Please design the front shell of a robot's right upper arm. Origin: the shoulder's roll axis, which runs along y (rearward), in the middle of the arm; z up the arm.

- The arm's bracket lies in front of the shoulder, its face at y = −37, with M2.5 threads at 16.5 mm either side of the middle, z = −25.
- A drive 56 across fills the arm from z −48 to −97, its bracket down to −102. The next arm section starts at z = −103.5, 84 mm across, and turns ±120°.
- The shoulder is a barrel 77 across. A cone, 76 across at the barrel and 91 at the torso, joins it to the torso. Where your shell sweeps over them in front, both are flat: their cover ends at y = −27.5, and the shoulder's own metal bracket stands out of it to y = −28. As the arm swings, the cone moves from 30° below straight inward, over the top, to 50° above straight outward.
- The rear shell meets yours at y = 0.
- A rubber pad, 29 × 52 × 2, sits in front at z = −14. It is notched for the two bracket screws beside it.

Knocks only. 40 a year, indoors.

Two things share this shell: a cheek that hides the bracket in front of the shoulder, and a half sleeve round the drive below it. I print both as one piece in PA12, 2.2 mm thick, and paint it; forty a year don't pay for a mould.

Behind y = −28.6 the shell is cut away wherever the shoulder's barrel and cone pass, which leaves 0.6 mm to the shoulder's bracket and 1.1 mm to the edge of its cover. The cut reaches lower on the inner side, because the cone comes down furthest there. The top of the cheek is rounded about the roll axis at 42 mm. The sleeve ends at z = −102.5, 1 mm above the turning section.

A raised field in front carries the pad in a recess 2 mm deep, so the pad lies flush at y = −46. Two M2.5 screws go through bosses into the bracket. Two tapping screws, 33 mm either side of the middle at z = −66, pull the rear shell on from the front.

The part in FreeCAD (millimetres):

```python
"""Right upper arm front."""

import math
import FreeCAD as App
import Part
from FreeCAD import Vector

Y = Vector(0, 1, 0)
CLEARANCE = 2.9
SOCKET_HEAD = 4.5  # ISO 4762
TAPPING_FLOOR = 3
TAPPING_CLEARANCE, TAPPING_RECESS = 2.5, 4.7  # for its shank and its head
TIE_BOSS = 7.6
RING = 5  # thickness of the bracket round the output
FACE = RING + 1  # the output flange's face
THIN_WALL = 2.2
ARM_R = 42
BALL_R = 41
UPPER_ARM_ROWS = [(-42, -42, 42, -42, 42, 3.6), (30, -42, 42, -42, 42, 3.4), (80, -42, 42, -42, 42, 2.1), (102.5, -42, 42, -42, 42, 2)]
ROLL_MOUNT_Y = -23
UPPER_CHEEK_T = 8
SHOULDER_PAD, SHOULDER_PAD_Z, SHOULDER_PAD_Y = (29, 52), -14, -46
SHOULDER_PAD_SCREW = (16.5, -25)
PAD_T = 2


def both_sides(x, y, z):
    return [Vector(side * x, y, z) for side in (-1, 1)]


def belt(y, *wheels):
    """The outline at y that runs anticlockwise round circles (x, z, r)."""
    normals = [math.atan2(b[1] - a[1], b[0] - a[0]) - math.acos((a[2] - b[2]) / math.hypot(b[0] - a[0], b[1] - a[1]))
               for a, b in zip(wheels, wheels[1:] + wheels[:1])]

    def touch(wheel, angle):
        return Vector(wheel[0] + wheel[2] * math.cos(angle), y, wheel[1] + wheel[2] * math.sin(angle))

    edges = []
    for k, wheel in enumerate(wheels):
        before, after = normals[k - 1], normals[k]
        middle = before + (after - before) % (2 * math.pi) / 2
        edges.append(Part.Arc(touch(wheel, before), touch(wheel, middle), touch(wheel, after)).toShape())
        edges.append(Part.LineSegment(touch(wheel, after), touch(wheels[(k + 1) % len(wheels)], after)).toShape())
    return Part.Wire(edges)


def slab(wire, end):
    """The outline filled, and extruded along y as far as end."""
    return Part.Face(wire).extrude(Vector(0, end - wire.Vertexes[0].Y, 0))


def section(x, y0, y1, z0, z1, n):
    """A superellipse across the limb: n is 2 for an ellipse and 6 for a rounded box."""
    y, half, mid, edges = (y0 + y1) / 2, (y1 - y0) / 2, (z0 + z1) / 2, []
    for high, way in ((z1 - mid, 1), (z0 - mid, -1)):
        turns = [k * math.pi / 400 for k in range(401)]
        rise = [abs(math.sin(t)) ** (2 / n) if 0 < k < 400 else 0 for k, t in enumerate(turns)]
        fine = [Vector(mid + high * r, y + half * math.copysign(abs(math.cos(t)) ** (2 / n), math.cos(t)), -x) for t, r in zip(turns, rise)]
        run = [0]
        for a, b in zip(fine, fine[1:]):
            run.append(run[-1] + (b - a).Length)
        points, i = [fine[0]], 0
        for k in range(1, 12):
            s = run[-1] * k / 12
            while run[i + 1] <= s:
                i += 1
            points.append(fine[i] + (fine[i + 1] - fine[i]) * ((s - run[i]) / (run[i + 1] - run[i])))
        points.append(fine[-1])

        # poles of the cubic spline through the points, square to the seam at both ends
        lean = Vector(math.copysign(run[-1] / 36, high), 0, 0)
        poles = [points[0], points[0] + lean, *points[1:-1], points[-1] + lean, points[-1]]
        for _ in range(40):
            for k in range(1, 12):
                before, after = 1 / 4 if k == 1 else 1 / 6, 1 / 4 if k == 11 else 1 / 6
                poles[k + 1] = (points[k] - poles[k] * before - poles[k + 2] * after) * (1 / (1 - before - after))
        curve = Part.BSplineCurve()
        curve.buildFromPolesMultsKnots(poles[::way], [4] + [1] * 11 + [4], [float(k) for k in range(13)], False, 3)
        edges.append(curve.toShape())
    return Part.Wire(edges)


def barrel_rows(row, depth, tuck):
    """Rows that close an end as a barrel about the joint's axis, with its corners tucked in."""
    x, y0, y1, z0, z1, n = row
    mid = (z0 + z1) / 2
    return [(x + depth * (1 - math.sqrt(1 - f * f)), y0 + tuck * (1 - f) ** 2, y1 - tuck * (1 - f) ** 2, mid + (z0 - mid) * f, mid + (z1 - mid) * f, n)
            for f in (0.12, 0.2, 0.3, 0.4, 0.5, 0.6, 0.7, 0.8, 0.87, 0.93, 0.97, 0.99, 1)]


def even(rows):
    """Rows at even steps, on curves that pass through the given ones without overshoot."""
    steps = [math.hypot(b[0] - a[0], max(abs(v - u) for u, v in zip(a[1:5], b[1:5]))) for a, b in zip(rows, rows[1:])]
    rates = [[(v - u) / h for u, v in zip(a, b)] for a, b, h in zip(rows, rows[1:], steps)]
    slopes = [rates[0], *([2 * p * q / (p + q) if p * q > 0 else 0 for p, q in zip(a, b)] for a, b in zip(rates, rates[1:])), rates[-1]]
    out, count = [], max(round(sum(steps) / 15), 26)
    for i in range(count):
        s, k = i * sum(steps) / (count - 1), 0
        while k < len(steps) - 1 and s > steps[k]:
            s, k = s - steps[k], k + 1
        t, h = s / steps[k], steps[k]
        out.append([(1 + 2 * t) * (1 - t) ** 2 * a + t * (1 - t) ** 2 * h * p + t * t * (3 - 2 * t) * b + t * t * (t - 1) * h * q
                    for a, b, p, q in zip(rows[k], rows[k + 1], slopes[k], slopes[k + 1])])
    return out


def limb(rows, wall, top, tuck):
    """A smooth body down through rows; top is the radius of its barrel end. With a wall: the room inside, which runs out of the open end."""
    if wall:
        near = [(rows[max(k - 1, 0)], rows[min(k + 1, len(rows) - 1)]) for k in range(len(rows))]
        rows = [(r[0], *(r[i] + wall * math.hypot(1, (b[i] - a[i]) / (b[0] - a[0])) * (1 if i % 2 else -1) for i in range(1, 5)), r[5]) for r, (a, b) in zip(rows, near)]
    first, *rest, last = rows
    first = (first[0] + wall, *first[1:])
    last = (last[0] + bool(wall), *last[1:])
    rows = barrel_rows(first, top - wall, tuck) + rest + [last]
    return Part.makeLoft([section(*row) for row in even(rows)], True, False, False, 8)


POST_FLOOR, REACH = 3, 90


def screw_hole(spot, shank, floor, head):
    """A hole out from the spot toward -y, wider for the screw's head beyond the floor."""
    return Part.makeCylinder(shank / 2, REACH, spot, -Y).fuse(Part.makeCylinder(head / 2, REACH - floor, spot - Y * floor, -Y))


UPPER_ARM_TIES = both_sides(33, 0, -66)
UPPER_ARM_POSTS = both_sides(SHOULDER_PAD_SCREW[0], ROLL_MOUNT_Y - FACE - UPPER_CHEEK_T, SHOULDER_PAD_SCREW[1])


def shoulder_pad_outline(y, grow):
    r = SHOULDER_PAD[0] / 2 + grow
    dz = (SHOULDER_PAD[1] - SHOULDER_PAD[0]) / 2
    return belt(y, (0, SHOULDER_PAD_Z - dz, r), (0, SHOULDER_PAD_Z + dz, r))


def upper_arm_body(wall=0):
    body = limb(UPPER_ARM_ROWS, wall, top=ARM_R, tuck=14)
    pad_y = SHOULDER_PAD_Y + wall + bool(wall) * PAD_T
    pad = Part.makeLoft([shoulder_pad_outline(-34, 11 - wall), shoulder_pad_outline(pad_y, 6 - wall)], True, True)
    return body.fuse(pad).removeSplitter()


# Taken out of the cover's room, these stand as bosses
room = upper_arm_body(THIN_WALL)
for spot in UPPER_ARM_POSTS:
    room = room.cut(Part.makeCylinder((SOCKET_HEAD + 3.6) / 2, REACH, spot, -Y))
for spot in UPPER_ARM_TIES:
    room = room.cut(Part.makeCylinder(TIE_BOSS / 2, 2 * REACH, spot - Y * REACH, Y))

shell = upper_arm_body().cut(room)
ball = belt(ROLL_MOUNT_Y - RING - 0.6, (0, 0, BALL_R + 1.5), (42, -8, 14), (30, 60, 50), (-60, -20, 50))
shell = shell.cut(slab(ball, 10))
shell = shell.cut(slab(shoulder_pad_outline(SHOULDER_PAD_Y + PAD_T, 0.3), -60))
for spot in UPPER_ARM_POSTS:
    shell = shell.cut(screw_hole(spot, CLEARANCE, POST_FLOOR, SOCKET_HEAD + 0.6))
for spot in UPPER_ARM_TIES:
    shell = shell.cut(screw_hole(spot, TAPPING_CLEARANCE, TAPPING_FLOOR, TAPPING_RECESS))

# The front half of the cover
part = shell.cut(Part.makeBox(400, 200, 400, Vector(-200, 0, -200))).removeSplitter()

result = part.mirror(Vector(0, 0, 0), Vector(1, 0, 0))
Part.show(result)
```
